Covers the back of a leg drive on a robot that falls onto mats. Datum: the drive's axis, with z 0 on its rear shoulder and z pointing away from the drive.
- The shoulder is 92 mm across, with six M4 threads, 6.6 deep, on an 81 circle, the first 30° from x.
- An electronics cover, 66 mm across but cut off flat at x 20, stands 7 mm proud.
- Its socket faces +x at x 20, z 4. The plug is 14 × 14 × 5 mm, with a nose that reaches 5 mm further into the socket, and must go in with the cap already fitted. Its 5.5 mm lead leaves along x and must not tug at the plug.
- A surrounding cup, 92.6 mm inside and at least 100 outside, ends level with the shoulder. On some drives the cap also keeps that cup in place. Stay within 100 mm across.
- Load: 811 N from a mat, spread over the back.
- Eight a year.

A 98 mm disc overlaps the cup's rim by 2.7 mm, so it can hold the cup, yet stays inside its outline. It is 11 mm thick: a recess 67 mm across and 7.6 deep clears the electronics by 0.6, under a 3.4 mm roof. 811 N spread over the back is 0.11 MPa, which bends an unbroken roof to about 8 MPa. PA12 bears 48, so there is room for an opening.

That opening is a 22 mm wide window beside the socket: the plug drops in from behind and slides home. Beyond it the rim has a groove of 5.2 mm with a 4.6 mm mouth. The 5.5 mm lead snaps in and is gripped there, so a pull stops at the cap.

The M4 heads sit on 6 mm of nylon, sunk below the surface. Printed in powder, face down, the undercut groove costs nothing extra. The outer edge is rounded by 3 mm.

The model, in CadQuery:

```python
"""Drum cap. Covers the back of the ankle and hip roll actuators.

Drawn from the face of the drive's output flange, with z towards that flange: the rear shoulder is at z = -38, and the cap's back at z = -49.
"""

import cadquery as cq

CLEAR = {2.5: 2.9, 3: 3.4, 4: 4.5}
HEAD_ROOM = {2.5: 5.5, 3: 6.5, 4: 8}
SEAT = 6  # printed wall under a screw's head
ACT_LEN = 45
ACT_REAR = 38
ACT_COVER_D = 66
ACT_PCD = 81
SOCKET_X, SOCKET_Z = 20, -42
CAP_D, CAP_T = 98, 11
PLUG_WINDOW = 22
RELIEF, RELIEF_MOUTH, RELIEF_SEAT = (41, 49), 4.6, 5.2  # jaws beyond a plug's window into which its lead snaps


def lead_groove():
    """An open groove along the axis of an actuator's socket."""
    start, end = RELIEF
    length = end - start + 1  # runs out past the rim
    seat = cq.Workplane("YZ", origin=(start, 0, SOCKET_Z)).circle(RELIEF_SEAT / 2).extrude(length)
    mouth = cq.Workplane("XY", origin=(start, 0, SOCKET_Z - CAP_T)).box(
        length, RELIEF_MOUTH, CAP_T, centered=(False, True, False)
    )
    return seat.union(mouth)


def cap_room():
    """Room for an actuator's electronics cover, and a window through which its plug goes in from outside."""
    cover = (
        cq.Workplane("XY", origin=(0, 0, -ACT_REAR))
        .circle((ACT_COVER_D + 1) / 2)
        .extrude(-(ACT_LEN - ACT_REAR + 0.6))
    )
    window = cq.Workplane("XY", origin=(SOCKET_X, 0, -ACT_REAR - CAP_T)).box(
        RELIEF[0] - SOCKET_X, PLUG_WINDOW, CAP_T, centered=(False, True, False)
    )
    return cover.union(window)


result = (
    cq.Workplane("XY", origin=(0, 0, -ACT_REAR))
    .circle(CAP_D / 2)
    .extrude(-CAP_T)
    .faces("<Z")
    .edges()
    .fillet(3)
    .faces("<Z")
    .workplane(origin=(0, 0, 0))
    .polarArray(ACT_PCD / 2, 30, 360, 6)
    .cboreHole(CLEAR[4], HEAD_ROOM[4], CAP_T - SEAT)
    .cut(cap_room())
    .cut(lead_groove())
)
```
